Two of these, joined face to face, form the drum that stores 12 m of 2.5 mm power cable for a tethered drone. All sizes run from the joint plane and the shaft's axis. The shaft is 10 mm thick with a flat that leaves 9 mm, and retaining clips stand 14.15 mm to each side. It drives with 0.27 N m. The cable's inner end plugs into a connector, 20 x 12 x 8.2 mm, that must sit inside the drum and be reachable from outside. A crimped stop with a 4.8 mm neck and an 8 mm head takes the cable's pull. From the connector another 2.5 mm lead enters the hollow shaft 28 to 39 mm from the joint. A 1.2 mm sensor lead crosses from one half to the other. Stay within 108 mm diameter and 44 mm of the joint. The cable may reach 85 °C. 800 a year.

Both halves come from one mould, so each carries every feature and 800 a year pay for a single tool. The core is 60 mm across and, with its twin, 70 mm wide: 28 turns or about 5.5 m to a layer. Twelve metres make three layers, 7.5 mm deep, under flanges that rise 20 mm. Beside a cable at 85 °C glass-filled nylon keeps only about half its stiffness, but that is still several times what plain nylon has there.

Walls are 2.5 mm. A web closes the core at the joint, where three M3 screws clamp the halves; three ribs tie it to the hub. The hub's bore has the shaft's flat and ends 0.15 mm short of the clip.

Half of a trough, 18 mm wide and 22 mm long, is sunk into the core from the joint, so the connector can be reached from outside. In its end wall an eye of 5.1 mm holds the stop's neck, with a 3.4 mm slit to drop the cable in. One half uses its eye for the drone's cable, the other for the lead to the shaft. A 2.5 mm hole passes the sensor lead.

The model, in CadQuery:

```python
"""Drum half."""

import math
import cadquery as cq

DRAFT = 1
DRUM_CORE, DRUM_W, DRUM_FLANGE, DRUM_WALL, DRUM_HUB, DRUM_PCD = 60, 70, 100, 2.5, 14, 38
SHAFT_MID = 10
SHAFT_FLAT = 9
TROUGH_L = 22
TROUGH_W = 18
TROUGH_FLOOR = 18
DRUM_EYE = (22.5, 0)
DRUM_EYE_D = 5
DRUM_SLIT = 3.4
PROBE_HOLE, PROBE_HOLE_D = (-12, 0), 2.5


def tan(degrees):
    return math.tan(math.radians(degrees))


def turned(*points):
    """A solid of revolution about z, from (r, z) points."""
    return cq.Workplane("XZ").polyline(points).close().revolve(360, (0, 0, 0), (0, 1, 0))


def drafted(outline, z, height, angle):
    """An outline at z, raised with sides that lean in by angle."""
    return cq.Workplane("XY", origin=(0, 0, z)).placeSketch(outline).extrude(height, taper=angle)


def peg(d, z, height, angle=DRAFT):
    """A round boss or core pin of diameter d at z, which narrows over its height."""
    return turned((0, z), (d / 2, z), (d / 2 - height * tan(angle), z + height), (0, z + height))


CLEAR_M3 = 3.4
DRUM_DRAFT, DRUM_SEAT = 1, 3


def drum_core(inset):
    r = DRUM_CORE / 2 - inset
    return turned(
        (0, inset),
        (r - (DRUM_W / 2 - inset) * tan(DRUM_DRAFT), inset),
        (r + DRUM_WALL * tan(DRUM_DRAFT), DRUM_W / 2 + DRUM_WALL),
        (0, DRUM_W / 2 + DRUM_WALL),
    )


def drum_trough(grow=0):
    """One half of the trough, grown by a wall."""
    outline = cq.Sketch().rect(DRUM_CORE / 2 + 2 * grow, TROUGH_W + 2 * grow).vertices().fillet(1 + grow)
    trough = drafted(outline, 0, TROUGH_L + grow, DRUM_DRAFT)
    return trough.translate((TROUGH_FLOOR + DRUM_CORE / 4, 0, 0))


def drum_eye():
    """The eye in the trough's end wall, and the slit from it to the core's face beside the flange."""
    slit = drafted(cq.Sketch().rect(2 * DRUM_EYE_D, DRUM_SLIT), TROUGH_L, DRUM_W / 2 - TROUGH_L, DRUM_DRAFT)
    eye = peg(DRUM_EYE_D + 0.1, TROUGH_L, DRUM_WALL).union(slit.translate((DRUM_EYE_D, 0, 0)))
    return eye.translate((*DRUM_EYE, 0))


flange = cq.Workplane("XY", origin=(0, 0, DRUM_W / 2)).circle(DRUM_FLANGE / 2).extrude(DRUM_WALL)
half = (
    drum_core(0)
    .union(flange)
    .cut(drum_core(DRUM_WALL))
    .union(peg(SHAFT_MID + 2 * DRUM_WALL + 0.5, 0, DRUM_HUB, 0.6))
)

rib = drafted(cq.Sketch().rect(22, 1.8), 1, DRUM_HUB - 4, 0.8).translate((17.5, 0, 0))
for angle in (0, 120, 240):
    half = half.union(rib.rotate((0, 0, 0), (0, 0, 1), angle))

half = (
    half.union(drum_trough(DRUM_WALL).intersect(drum_core(0)))
    .cut(drum_trough())
    .cut(drum_eye())
)

bore = (
    cq.Sketch()
    .circle(SHAFT_MID / 2 + 0.1)
    .push([(SHAFT_FLAT - SHAFT_MID / 2 + 0.1 + 1, 0)])
    .rect(2, SHAFT_MID, mode="s")
    .reset()
)
half = half.cut(drafted(bore, 0, DRUM_SEAT, 0)).cut(drafted(bore, DRUM_SEAT, DRUM_HUB, -0.6))

screw_holes = cq.Workplane("XY").polarArray(DRUM_PCD / 2, 60, 360, 3).circle(CLEAR_M3 / 2).extrude(DRUM_W)
probe_hole = cq.Workplane("XY").center(*PROBE_HOLE).circle(PROBE_HOLE_D / 2).extrude(DRUM_W)

result = half.cut(screw_holes).cut(probe_hole)
```
